- Holds one wheel on the outside of a gate valve's carriage, in high vacuum.
- Datum: the carriage's outer face. The wheel outside it is 6.5 mm wide with a 7 mm bore, and must always turn freely.
- Inward from the face, 5 mm holes run through 22.8 mm of carriage, at the rear axles including a loose 3 mm link.
- Outside, the case wall is 8.8 mm from the face, and the carriage can float 0.4 mm toward it.
- From 0.2 mm beyond the inner end, 7 mm is free, within 4.9 mm of the pin's axis.
- The wheel loads the pin with up to 0.7 kN, at worst near its outer edge.
- 2,500 cycles a year, 0.74 turn each way, without grease. Bakes at 150 °C.
- The pin must be removable.
- Make 1,600 a year.

A plain headed pin would clamp the wheel as soon as its end was pulled tight. This one has a shoulder, 6.97 mm in diameter and 6.7 mm long, which bears on the carriage. The 6.5 mm wheel keeps 0.2 mm of end play whatever happens at the other end.

Behind the shoulder the shank is 4.97 mm, and this is the weak section. A load at the wheel's outer edge gives 700 × 6.3 / 12 = 368 MPa, too much for annealed 304. 17-4PH, hardened, takes it, and the ground journal, coated with 1 µm of sputtered MoS2, can run dry.

The head is 10 mm across, to hold the wheel, but only 1.5 mm thick. That leaves 0.6 mm to the case wall, or 0.2 mm once the carriage has floated over; the pin's own end play can use that up.

An E-ring in a 4 mm groove holds the inner end. It sits 23 mm from the shoulder, 0.2 mm more than the stack, so the rear link stays free. The ring's 9 mm outside clears its neighbours.

The pin is slender, so it is turned against a centre. A plain inner end would give the centre no seat, so this one has a 1 mm hole, 2.5 mm deep, with a 60° mouth 2.1 mm wide. Under the E-ring's groove the hole leaves a wall of 1.5 mm.

The part in FreeCAD (millimetres):

```python
"""Axle pin. Its shoulder bears on the carriage, so that its head never pinches the wheel.

z = 0 is the underside of the head, and z points inward: the carriage's outer face is at z = 6.7.
"""

import FreeCAD as App
import Part
from FreeCAD import Vector

PIN_D = 4.97
HEAD_T = 1.5
PIN_TAIL = 1.5
PIN_EDGE = 0.3
CLIP_BORE = 4
CLIP_GROOVE = 0.75
LUG_OUT = 16
CARRIAGE_HALF = 39
WHEEL_W = 6.5
WHEEL_PLAY = 0.1
AXLE_D = 6.97
BUTTON_D = 10
CENTRE_D = 1
CENTRE_MOUTH = 2.1
CENTRE_H = 2.5
WHEEL_IN = CARRIAGE_HALF + WHEEL_PLAY
BUTTON_IN = WHEEL_IN + WHEEL_W + WHEEL_PLAY


def disc(d, start, end):
    """A cylinder on the z axis."""
    return Part.makeCylinder(d / 2, end - start, Vector(0, 0, start))


def rims(part, d, *heights):
    """The circular edges of one diameter at the given heights."""
    circles = [e for e in part.Edges if isinstance(e.Curve, Part.Circle)]
    return [e for e in circles if abs(2 * e.Curve.Radius - d) < 1e-3 and any(abs(e.Curve.Center.z - z) < 1e-3 for z in heights)]


def headed_pin(head_d, head_t, grip):
    end = grip + CLIP_GROOVE + PIN_TAIL
    pin = disc(head_d, -head_t, 0).multiFuse([
        disc(PIN_D, 0, grip),
        disc(CLIP_BORE, grip, grip + CLIP_GROOVE),
        disc(PIN_D, grip + CLIP_GROOVE, end),
    ]).removeSplitter()
    return pin.makeChamfer(PIN_EDGE, rims(pin, PIN_D, end) + rims(pin, head_d, -head_t))


AXLE_GRIP = BUTTON_IN - LUG_OUT

pin = headed_pin(BUTTON_D, HEAD_T, AXLE_GRIP)
pin = pin.fuse(disc(AXLE_D, 0, BUTTON_IN - CARRIAGE_HALF)).removeSplitter()

# Centre hole in the inner end, for turning
end = AXLE_GRIP + CLIP_GROOVE + PIN_TAIL
mouth_h = (CENTRE_MOUTH - CENTRE_D) / 2 * 3**0.5  # makes the mouth 60°
pin = pin.cut(Part.makeCone(CENTRE_D / 2, CENTRE_MOUTH / 2, mouth_h, Vector(0, 0, end - mouth_h)))
pin = pin.cut(disc(CENTRE_D, end - CENTRE_H, end - mouth_h))

result = pin
Part.show(result)
```
